Four tubular legs carry a parked cabinet, each on a bought swivel castor. Your part joins castor to leg.

Take the leg's lower end as datum. The leg is a steel tube, 25 mm outside and 21 mm inside, open downward. The castor has an M10 stem 15 mm long and a flat seat 33 mm across; that seat must lie 3 mm below the tube's end to give the right height. The wheel's axle is 15 mm off the stem's axis and 45 mm below the seat.

Load is up to 300 N down on a castor, plus knocks from door sills as the cabinet is pushed about. Castors get replaced; the joint to the leg does not. Wet floors. We make 400 a year.

A castor that can be replaced needs a proper thread, and a 2 mm tube wall cannot hold one. So this is a solid turned plug in S235, which welds to the leg.

The collar is 25 mm in diameter and 3 mm thick. It sets the castor's height, carries the load straight into the tube's end, and gives a flush edge for the weld.

Above it a 20.7 mm spigot reaches 20 mm up the 21 mm bore. With 0.15 mm of play a side it slides in by hand yet keeps the stem in line. Because of that play, knocks on the wheel go through the weld and not the spigot. Fused only 1 mm deep, the weld's ring has a section modulus of 435 mm³. A knock of 1000 N at the axle, 48 mm below it, and 300 N at 15 mm make 52.5 N m, or 121 MPa: about half the 235 MPa at which S235 yields. The end is tapered by 1 mm to find the bore.

The M10 thread runs through all 23 mm, so the 15 mm stem never bottoms. While the castor is out, the hole also vents the leg during welding. The plug is powder coated with the stand, with its thread masked: powder in it would keep the stem out.

The part in build123d (millimetres):

```python
"""Castor plug. z = 0 is the face on the castor's seat, 3 mm below the leg's end; z points up into the leg."""

from build123d import *

LEG_D = 25
LEG_WALL = 2
PLUG_COLLAR = 3
PLUG_DEEP = 20


def turned(*points):
    """Revolves an outline of (diameter, height) about z."""
    with BuildSketch(Plane.XZ) as section:
        Polygon(*[(d / 2, z) for d, z in points], align=None)
    revolve(section.sketch, Axis.Z)


thread = 10

fit, end = LEG_D - 2 * LEG_WALL - 0.3, PLUG_COLLAR + PLUG_DEEP
with BuildPart() as plug:
    turned((thread, 0), (LEG_D, 0), (LEG_D, PLUG_COLLAR), (fit, PLUG_COLLAR), (fit, end - 1), (fit - 2, end), (thread, end))

result = plug.part
```
